Design the shaft of a direct-drive propeller motor for an outdoor spraying drone. It joins the turning bell to two bearings in the fixed base. Yearly need: 60,000.

Heights are from the lower face of the lower bearing, up the axis.

| Neighbour | Where | Size |
|---|---|---|
| Two 6001 bearings | 0 to 8 and 19 to 27 mm | 12 mm bore |
| Spacer between inner rings | 8 to 19 mm | 12.5 mm bore |
| Bell, resting on the upper inner ring | 27 to 38 mm | 12.00 mm bore, in cast aluminium A380 |
| Propeller hub, screwed to the bell | from 38 mm | 18.1 mm bore, to be centred |

- Lift of 136 N pulls the bell upward, at up to 3,400 rpm.
- Torque passes from bell to hub without the shaft.
- The inner rings, spacer and bell must be held together as one stack, and must come apart for a bearing change.
- Below the lower bearing there is room for a low screw head only.
- Rain enters the motor.

Lift tries to pull the bell off the top, so the shaft gets a head there: 18 mm across and 2 mm thick, bearing on the bell's upper face. The same head centres the propeller hub in its 18.1 mm bore.

The lower end stops at 0.5 mm, just inside the bearing. A washer under an M5 screw therefore bears on the inner ring and clamps rings, spacer and bell against the head. The thread is 11 mm deep.

Two diameters do the fitting. The journal is 12.005 mm, a light press for the bearings, so they can be drawn off. From 28 to 37 mm it grows to 12.02 mm, to press into the bell. This 0.02 mm of interference stretches the bell's bore by about 0.14%, and its cast aluminium yields at about 0.2%; a shaft of 12.05 mm would stretch it by about 0.35%. The smaller size is press enough, since the head takes the lift and the torque passes elsewhere. The bearings go on from below and never pass the larger part.

Stainless 420 resists the rain and can be hardened. It is turned from bar with grinding stock, hardened to 46 HRC so that pressed rings do not score it, and then ground, because turning alone would not hold fits of a few microns over 60,000 parts. The wheel cannot cut a sharp corner under the head, and the metal left there would keep the head off the bell's square bore edge. So the shaft has a relief groove there, 1 mm wide and 0.2 mm deep, in which the wheel runs out. It is turned before hardening, and its corners are rounded to 0.1 mm so that they do not start cracks.

The part in build123d (millimetres):

```python
"""Motor shaft. The lower face of the lower bearing is at z = 45."""

import math
from build123d import *

SHAFT_D = 12
BEARING_W = 8
BEARING_Z = (45, 64)
JOURNAL_D = 12.005
BELL_PAD = 83
SHAFT_HEAD_D, SHAFT_HEAD_T = 18, 2
CUT = Mode.SUBTRACT


def tan(degrees):
    return math.tan(math.radians(degrees))


def sketch(corners):
    with BuildSketch() as outline:
        Polygon(*[c[:2] for c in corners], align=None)
        for radius in sorted({c[2] for c in corners if len(c) > 2 and c[2]}):
            spots = [Vector(c[:2]) for c in corners if c[2:] == (radius,)]
            fillet([v for v in outline.vertices() if any((Vector(v) - s).length < 1e-4 for s in spots)], radius)
    return outline.sketch.face()


def spun(profile, at=((0, 0),), mode=Mode.ADD, on=Plane.XY):
    """The profile of (radius, height) revolved about the plane's normal, at each spot."""
    with BuildPart() as ring:
        revolve(Plane.XZ * sketch(profile), Axis.Z)
    return add([on.location * Pos(*spot) * ring.part.solid() for spot in at], mode=mode)


def peg(d, z0, z1, draft=0, at=((0, 0),), mode=Mode.ADD, on=Plane.XY):
    """A round boss, d across at z0, narrowing toward z1."""
    return spun([(0, z0), (d / 2, z0), (d / 2 - abs(z1 - z0) * tan(draft), z1), (0, z1)], at, mode, on)


def bore(d, z0, z1, draft=0, at=((0, 0),), on=Plane.XY):
    return peg(d, z0, z1, draft, at, CUT, on)


SHAFT_PRESS, SHAFT_TAP, SHAFT_DRILL = 12.02, 11, 14
RELIEF_W, RELIEF_DEEP, RELIEF_R = 1, 0.2, 0.1  # groove under the head, in which the grinding wheel runs out
SHAFT_PROFILE = [(SHAFT_D / 2 - 0.5, BEARING_Z[0] + 0.5), (JOURNAL_D / 2, BEARING_Z[0] + 1), (JOURNAL_D / 2, BEARING_Z[1] + BEARING_W + 0.5), (SHAFT_PRESS / 2, BEARING_Z[1] + BEARING_W + 1),
                 (SHAFT_PRESS / 2, BELL_PAD - RELIEF_W), (SHAFT_PRESS / 2 - RELIEF_DEEP, BELL_PAD - RELIEF_W, RELIEF_R), (SHAFT_PRESS / 2 - RELIEF_DEEP, BELL_PAD, RELIEF_R),
                 (SHAFT_HEAD_D / 2, BELL_PAD), (SHAFT_HEAD_D / 2, BELL_PAD + SHAFT_HEAD_T)]

low, high = SHAFT_PROFILE[0][1], SHAFT_PROFILE[-1][1]
with BuildPart() as shaft:
    spun([(0, low), *SHAFT_PROFILE, (0, high)])
    bore(5, low, low + SHAFT_TAP)
    bore(4.2, low, low + SHAFT_DRILL)

result = shaft.part
```
